Machine bed foot, welded to the outside of a beam and standing over a steel floor pad. Datum: the beam's outer face and the foot's middle line.

- The plate's underside is 40 mm above the pad.
- The pad reaches 135 mm out and 150 mm to each side.
- Two M16 hold-down screws stand fixed in the pad, 53 mm out and 22 mm to each side.
- Height must be adjustable at the foot. The bed must also shift 5 mm either way across its length after the pad is anchored.
- Two 15 mm gussets stand on the plate at ±100 mm and reach 86 mm out.
- Floor anchors at ±130 mm, 53 mm out, need 15 mm free all round.
- A cable tray begins 106 mm out.
- Load: 6 kN down.
- 840 a year.

At 840 a year, a flat plate with laser-cut slots is the plain answer: S235, 90 by 220 by 20 mm, tapped in a jig after welding. It ends 20 mm short of the anchors' centres and 16 mm short of the tray.

Two M16 threads, 66 mm to each side, take levelling screws that push on the pad. They are in line with the hold-downs, so lifting and clamping forces share one lever of 53 mm. The 20 mm thickness gives each screw a thread deeper than its diameter.

The hold-downs pass through cross slots 17.5 mm wide with 10 mm between end centres, which gives the 5 mm each way.

Without help from the gussets, 6 kN × 53 mm bends the plate at the beam with about 22 MPa.

CAD program (CadQuery, mm):

```python
"""Foot plate. x points away from the beam, whose outer face is at x = -45; z = 0 is the plate's underside."""

import cadquery as cq

CLEAR = {4: 4.5, 5: 5.5, 6: 6.6, 8: 9, 10: 11, 12: 13.5, 16: 17.5}  # ISO 273 clearance holes


def grid(xs, ys):
    return [(x, y) for x in xs for y in ys]


def row(count, pitch):
    """Evenly spaced places, centred on 0."""
    return [(k - (count - 1) / 2) * pitch for k in range(count)]


BEAM_OUT = 495
FOOT, FOOT_SCREW_X = (90, 220, 20), 548
FOOT_X = BEAM_OUT + FOOT[0] / 2
LEVEL_YS = row(2, 132)
HOLD_YS = row(2, 44)
LEVEL_HOLES, HOLD_HOLES = grid([FOOT_SCREW_X - FOOT_X], LEVEL_YS), grid([FOOT_SCREW_X - FOOT_X], HOLD_YS)
HOLD_ADJUST = 10

result = (
    cq.Workplane("XY")
    .box(*FOOT, centered=(True, True, False))
    .faces(">Z")
    .workplane()
    .pushPoints(LEVEL_HOLES)
    .hole(16)
    .pushPoints(HOLD_HOLES)
    .slot2D(HOLD_ADJUST + CLEAR[16], CLEAR[16])
    .cutThruAll()
)
```
